Each of the two rails under our generator set needs a nose at both ends. It lets the set ride over rough ground when dragged, and takes the knocks before the canopy does.

Heights are from the ground, lengths from the canopy's end face. The rail's sole is 4.76 thick, lies on the ground and stops 60 short of that face. The rail's upright web runs on into the nose, and its end will be cut to fit your inside line. From the web's inner face to the rail's outer face is 54.8. At the top the nose meets a flat end plate that covers heights 205 to 300, flush with the canopy's end.

Beyond the canopy, 200 is free. Tilted, the set puts half its 1,500 kg on two noses: 1,500 x 9.81 / 4 = 3.7 kN each. Expect mud and rain. Quantity: 1,600 a year.

A nose has to slide, take a blow and close the rail's end. A single strip of 4.76 mm S235, laser-cut and bent three times, does all that. It is welded on and powder coated.

The strip is as thick as the rail's sole, so the two meet flush above and below and nothing catches on the ground. It is 54.8 wide, which covers the rail from the web's inner face to its outer face. The web's edge stands behind it and takes the 3.7 kN edge-on.

From the sole it climbs at about 41° to a height of 66, so it rides up over a stone or a board. It then stands upright, 53 beyond the canopy. At 258 high it turns back and ends square against the end plate, which gives a straight weld.

The lower bends have inside radii of 10. The top one has 40, so no sharp corner stands out at shin height.

The part in OpenSCAD (millimetres):

```openscad
// Skid nose.

$fn = 96;

PLATE = 4.76;
WIDTH = 980;
SIDE_X = WIDTH / 2;
WEB_X = 440;
INNER_X = WEB_X - PLATE;
NOSE_OUT = 53;
NOSE_HEEL = 22;
NOSE_KNEE = 66;
NOSE_TOP = 258;
NOSE_START = 60;
NOSE_R = 40;

half = (SIDE_X - INNER_X) / 2;

// The outside of a skid nose; 0 is the canopy's end.
// A corner's third number is its inside bend radius.
nose_line = [
    [-NOSE_START, 0],
    [-NOSE_HEEL, 0, 10],
    [NOSE_OUT, NOSE_KNEE, 10],
    [NOSE_OUT, NOSE_TOP, NOSE_R],
    [0, NOSE_TOP]
];

function heading(a, b) = atan2(b[1] - a[1], b[0] - a[0]);
function left(angle) = [-sin(angle), cos(angle)];
function spot(c) = [c[0], c[1]];

// The arc of a left-hand bend at corner c, between two headings.
function bend(c, from, to, t, inset) =
    let (
        r = c[2] + t,
        centre = spot(c) + (left(from) + left(to)) * r / (1 + cos(to - from)),
        steps = ceil((to - from) * $fn / 360)
    )
    [for (i = [0:steps])
        centre - (r - inset) * left(from + (to - from) * i / steps)];

// One face of the sheet, inset to the left of the line.
function face(line, t, inset) =
    let (n = len(line))
    concat(
        [spot(line[0]) + inset * left(heading(line[0], line[1]))],
        [for (i = [1:n - 2])
            each bend(line[i], heading(line[i - 1], line[i]),
                      heading(line[i], line[i + 1]), t, inset)],
        [spot(line[n - 1]) + inset * left(heading(line[n - 2], line[n - 1]))]
    );

// The section of a folded sheet: line is its outer face, with the metal on its left.
module folded(line, t) {
    near = face(line, t, 0);
    far = face(line, t, t);
    polygon(concat(near, [for (i = [len(far) - 1:-1:0]) far[i]]));
}

translate([-half, 0, 0])
    rotate([90, 0, 90])
        linear_extrude(height = 2 * half)
            folded(nose_line, PLATE);
```
